- The finger bone next to the palm in a small robot hand. It swings on the knuckle and carries the next finger bone.
- Datum: the knuckle's pin, 2 mm in diameter, fixed in a fork 13 mm wide with a slot of 5.6 mm. The fork's cheeks have a 6 mm radius; behind the pin, on the side away from the palm, the fork reaches 6.3 mm out as a stop.
- The next bone turns on a parallel 2 mm pin, 28 mm farther out. That pin is 12 mm long and knurled at one end, and must stay put. The next bone's tongue is 5 mm thick, and its body begins 6.5 mm beyond the pin.
- Both joints bend up to 90° toward the palm and must stop when straight.
- A 0.8 mm cord curls the finger with 10 N, at peak 20 N. A 1 mm elastic cord opens it. They pass 4.3 mm to either side of the pins.
- Eight a year, all alike.

Each end has its own task. At the knuckle the link has a 5 mm tongue with a 2.3 mm bore, so it turns freely in the 5.6 mm slot. The body starts 6.5 mm from the pin and clears the cheeks by 0.5 mm. Behind the pin its shoulder meets the knuckle's stop when the finger is straight.

The far end is a fork with the same slot and two cheeks of 3.7 mm. Its bore is reamed to 2 mm, so the knurled pin grips there and the next bone moves. Behind this pin the fork reaches 6.3 mm out. The next bone's shoulder meets it when the finger is straight, and that is the stop.

Between them the body is 12 × 13 mm with 5.6 mm corners, pleasant to grasp with. Two 1.6 mm channels carry the cords inside, where nothing snags them. Powder-printed PA12 makes tongue, fork and channels in one piece, and both channels are open at each end, so the powder comes out.

The part in CadQuery (millimetres):

```python
"""First link."""

import cadquery as cq

LINK_W = 13
LINK_T = 12
LINK_TONGUE = 5
LINK_PIN = 2
LINK_LENGTHS, LINK_ROUND, KNUCKLE_ROUND = (28, 22, 22), 5.6, 2.4
LINK_CORD_X = 4.3

length = LINK_LENGTHS[0]
root = LINK_T / 2 + 0.5

# The fork that a finger's link turns in; the link hangs along -z and bends about y. Its back is the stop for the straight finger.
half = LINK_TONGUE / 2 + 0.3
cheeks = (
    cq.Workplane("XZ", origin=(0, 0, -length))
    .cylinder(LINK_W, LINK_T / 2)
    .edges("%CIRCLE")
    .fillet(KNUCKLE_ROUND)
)
stop = (
    cq.Workplane("XY", origin=(0, 0, -length))
    .circle((LINK_T - 0.6) / 2)
    .extrude(-LINK_T / 2 - 0.3)
    .intersect(
        cq.Workplane("XY", origin=(1.5, 0, -length - LINK_T))
        .box(LINK_T - 1.5, 2 * LINK_W, LINK_T, centered=(False, True, False))
    )
)
slot = (
    cq.Workplane("XY", origin=(0, 0, -length - 8))
    .box(16, 2 * half, 13, centered=(True, True, False))
)
pin = cq.Workplane("XZ", origin=(0, 0, -length)).cylinder(LINK_W + 2, LINK_PIN / 2)

cord_ways = (
    cq.Workplane("XY", origin=(0, 0, -length - 1))
    .pushPoints([(-LINK_CORD_X, 0), (LINK_CORD_X, 0)])
    .circle(1.6 / 2)
    .extrude(length - root + 2)
)

tongue = (
    cq.Workplane("XY", origin=(0, 0, -root - 1))
    .box(6.6, LINK_TONGUE, 3.6 + root + 1, centered=(True, True, False))
    .edges("|Y")
    .fillet(2.5)
)

link = (
    cq.Workplane("XY", origin=(0, 0, -length))
    .box(LINK_T, LINK_W, length - root, centered=(True, True, False))
    .edges("|Z")
    .fillet(LINK_ROUND)
    .union(tongue)
    .union(cheeks)
    .union(stop)
    .cut(cord_ways)
    .cut(cq.Workplane("XZ").cylinder(8, (LINK_PIN + 0.3) / 2))
    .cut(slot)
    .cut(pin)
)

result = link
```
